An amplifier board stands at right angles to its heat sink and would otherwise hang on the leads of its power IC. Something must tie the board to the sink.

Datum: the upper screw hole in the sink's flat face; x along the face, y out from it, z up (mm).

- Sink: a 2.3 pilot hole at the datum for a 2.9 tapping screw.
- Board: its near face at x 8, starting at y 1, with a 3.2 hole at y 33, z 0. Its screw, also 2.9 x 9.5, is driven from the far side towards the sink's middle.
- The IC's top edge is at z -30; the board's top edge is at z 8.
- Load: a 5 N tug on the harness, taken as acting at the board's hole, square to the board.
- The sink gets hot; the joint must not soften.
- Quantity: 100,000 a year.

Heat rules out plastic, and a right angle between two screws is a simple bent strip. I make it from 1 mm galvanised DX51D in a progressive die.

The strip is 12 mm wide. The short leg lies on the sink with a 3.4 mm clearance hole. The long leg runs 39 mm out, with its outer face at x 8, flat against the board. The inside bend radius is 1 mm, one sheet thickness.

The board's screw has to thread into the strip itself. Its 2.3 mm pilot hole is drawn into a collar 0.9 mm high, on the side away from the board, so the board still lies flat.

The tug gives 5 × 33 = 165 N mm. The weakest section is at the clearance hole, 8.6 x 1 mm, where the stress is 165 / (8.6 / 6) = 115 MPa. The standard guarantees no yield for DX51D; I assume 140 MPa, which the stress stays below, but a harder pull could bend the bracket.

CAD program (OpenSCAD, mm):

```openscad
// Amplifier bracket. The brief's datum lies at (30, 75, 100) here; the axes run the same way.

$fn = 96;

CLEAR = 3.4;
PILOT = 2.3;
COLLAR = 0.9;
SHEET = 1;
BEND_R = 1;
SINK_X = 6;
SINK_Y = 75;
FIN_PITCH = 12;
BRACKET_SCREW = [SINK_X + 2 * FIN_PITCH, 100];
BRACKET_END = 108;
BRACKET_WIDE = 12;
AMP_X = 38;
AMP_SCREWS = [[BRACKET_END, BRACKET_SCREW[1]]];
EPS = 0.01;

x = BRACKET_SCREW[0];
z = BRACKET_SCREW[1];
left = x - BRACKET_WIDE / 2;
top = BRACKET_END + BRACKET_WIDE / 2;

function arc(centre, r, from, to, steps = $fn / 4) = [
    for (i = [0 : steps])
        let (a = from + (to - from) * i / steps)
        centre + r * [cos(a), sin(a)]
];

module collars(face, way, places) {
    difference() {
        union() {
            children();
            for (p = places)
                translate([face - way * EPS, p[0], p[1]])
                    rotate([0, way * 90, 0])
                        cylinder(d = PILOT + SHEET, h = COLLAR + EPS);
        }
        for (p = places)
            translate([face - way * (SHEET + EPS), p[0], p[1]])
                rotate([0, way * 90, 0])
                    cylinder(d = PILOT, h = SHEET + COLLAR + 2 * EPS);
    }
}

// Bent sheet
module bent_sheet() {
    bend = [AMP_X - SHEET - BEND_R, SINK_Y + SHEET + BEND_R];
    translate([0, 0, z - BRACKET_WIDE / 2])
        linear_extrude(BRACKET_WIDE)
            polygon(concat(
                [[left, SINK_Y]],
                arc(bend, BEND_R + SHEET, -90, 0),
                [[AMP_X, top], [AMP_X - SHEET, top]],
                arc(bend, BEND_R, 0, -90),
                [[left, SINK_Y + SHEET]]
            ));
}

module bracket() {
    difference() {
        bent_sheet();

        // Clearance hole for the bracket screw
        translate([x, SINK_Y - EPS, z])
            rotate([-90, 0, 0])
                cylinder(d = CLEAR, h = SHEET + 2 * EPS);
    }
}

collars(AMP_X - SHEET, -1, AMP_SCREWS)
    bracket();
```
